This piece starts the robot's neck. It stands on a disc that turns at 24 rpm, and the neck's hollow post plugs onto it.

Take the disc's face as z = 0. From it rises a split post, 6.2 across and 10.3 high. Its barbs are 6.9 across, with undersides that slope from 7.95 to 8.7. Two opposite key ribs, 3 wide and 3.5 high, reach from 6.5 to 9.3 off the axis.

The neck post is square, 17.2 outside, with a 14.2 socket that narrows by 0.6° a side. Each socket wall is slit from the mouth, so it springs, and has a 3 mm hole centred 5 from the mouth.

The head and neck weigh 55 g. A child must be able to join and part both ends by hand, under 50 N, many times over. 50,000 a year.

Both ends must snap, and both must carry the turn, so the foot is a hollow square block with a square plug on top, moulded in ABS.

The lower block is 16.4 square and 9.2 high. Inside it a round hub with a 6.4 bore ends in a shoulder at 8.2, where the barbs catch and pull the foot down onto the disc. Slots of 3.3 let the keys through two walls.

A 21 mm square flange, 1.4 thick, gives the neck post its shoulder. The plug above is 14.24 at its root, 0.04 over the socket, so it doesn't rattle. It is 8 long and tapers like the socket. Two studs, 0.33 high and 5 above the flange, snap into the holes, and their sloping sides let them out again.

The outer walls are 1.2 to 1.4. The mould parts under the flange, and two slides form the studs and the two dimples in the lower block.

The part in CadQuery (millimetres):

```python
"""Neck foot."""

import math
import cadquery as cq

DRAFT, ROUND_DRAFT = 0.6, 0.9
GRIP = 0.04                  # the plug's root is this much over the socket's mouth
HUB_D = 9.8
BORE, HUB_OPENING, HUB_L = 6.4, 7.6, 7.8
DISC_T = 1.4
FLOAT = 0.2                  # at each end of a hub that turns freely on such a post; this foot has none
BARB_Z = DISC_T + HUB_L + 2 * FLOAT
KEYED_HUB_L = BARB_Z - DISC_T   # the barbs draw a keyed hub down onto the disc
KEY_SLOT = 3.3
SLEEVE_SLOT_L = 7
PLUG = 14.2
PLUG_L = 8
STUD_D, STUD_H, STUD_HOLE, STUD_AT = 2.8, 0.35, 3, 5
FOOT_W, FOOT_H, FOOT_FLANGE = 16.4, 9.2, 21
FOOT_TOP = FOOT_H + DISC_T


def lean(height, degrees=DRAFT):
    """What a drafted wall loses over its height."""
    return height * math.tan(math.radians(degrees))


def drafted(width, depth, start, end, at=(0, 0), taper=DRAFT):
    """A block from z = start to z = end that narrows as it goes."""
    plane = cq.Plane(origin=(*at, start), xDir=(1, 0, 0), normal=(0, 0, end - start))
    return cq.Workplane(plane).rect(width, depth).extrude(abs(end - start), taper=taper)


def boss(diameter, start, end, taper=DRAFT):
    """A round post from z = start to z = end that narrows as it goes."""
    height = abs(end - start)
    return cq.Solid.makeCone(diameter / 2, diameter / 2 - lean(height, taper), height,
                             cq.Vector(0, 0, start), cq.Vector(0, 0, end - start))


def hub_bore(back, shoulder, face, opening=HUB_OPENING):
    """The bore of a hub that snaps onto a post: a lead-in at the back, and room for the barbs above the shoulder."""
    return (
        cq.Workplane("XZ")
        .polyline([(0, back), (BORE / 2 + 0.4, back), (BORE / 2, back + 0.4),
                   (BORE / 2 - lean(shoulder - back - 0.4, ROUND_DRAFT), shoulder),
                   (opening / 2 - lean(face - shoulder, ROUND_DRAFT), shoulder), (opening / 2, face), (0, face)])
        .close()
        .revolve(360, (0, 0, 0), (0, 1, 0))
    )


def stud(x, z, side):
    """A detent on the wall at x that snaps into a hole of the socket."""
    return cq.Solid.makeCone(STUD_D / 2 + 0.5, STUD_D / 2 - 0.75, STUD_H + 0.3,
                             cq.Vector(side * (x - 0.3), 0, z), cq.Vector(side, 0, 0))


def make_neck_foot():
    plug = drafted(PLUG + GRIP, PLUG + GRIP, FOOT_TOP, FOOT_TOP + PLUG_L).faces(">Z").edges().chamfer(0.3)
    part = (
        drafted(FOOT_W, FOOT_W, FOOT_H, 0)
        .union(cq.Workplane("XY", origin=(0, 0, FOOT_H)).box(FOOT_FLANGE, FOOT_FLANGE, DISC_T, centered=(True, True, False)))
        .union(plug)
        .cut(drafted(PLUG - 2.6, PLUG - 2.6, FOOT_TOP + PLUG_L, FOOT_TOP))
        .cut(drafted(FOOT_W - 2.6, FOOT_W - 2.6, 0, FOOT_H))
        .union(cq.Workplane(obj=boss(HUB_D + 2 * lean(FOOT_H, ROUND_DRAFT), FOOT_H, 0, taper=ROUND_DRAFT)))
        .cut(hub_bore(0, KEYED_HUB_L, FOOT_TOP))
    )
    for side in (1, -1):
        hole = cq.Solid.makeCylinder(STUD_HOLE / 2, 1, cq.Vector(side * (FOOT_W / 2 - 0.4), 0, FOOT_H / 2),
                                     cq.Vector(side, 0, 0))
        part = (
            part.cut(drafted(KEY_SLOT, 4, 0, SLEEVE_SLOT_L, at=(0, side * FOOT_W / 2)))
            .union(cq.Workplane(obj=stud(PLUG / 2 - lean(STUD_AT), FOOT_TOP + STUD_AT, side)))
            .cut(cq.Workplane(obj=hole))
        )
    return part


result = make_neck_foot()
```
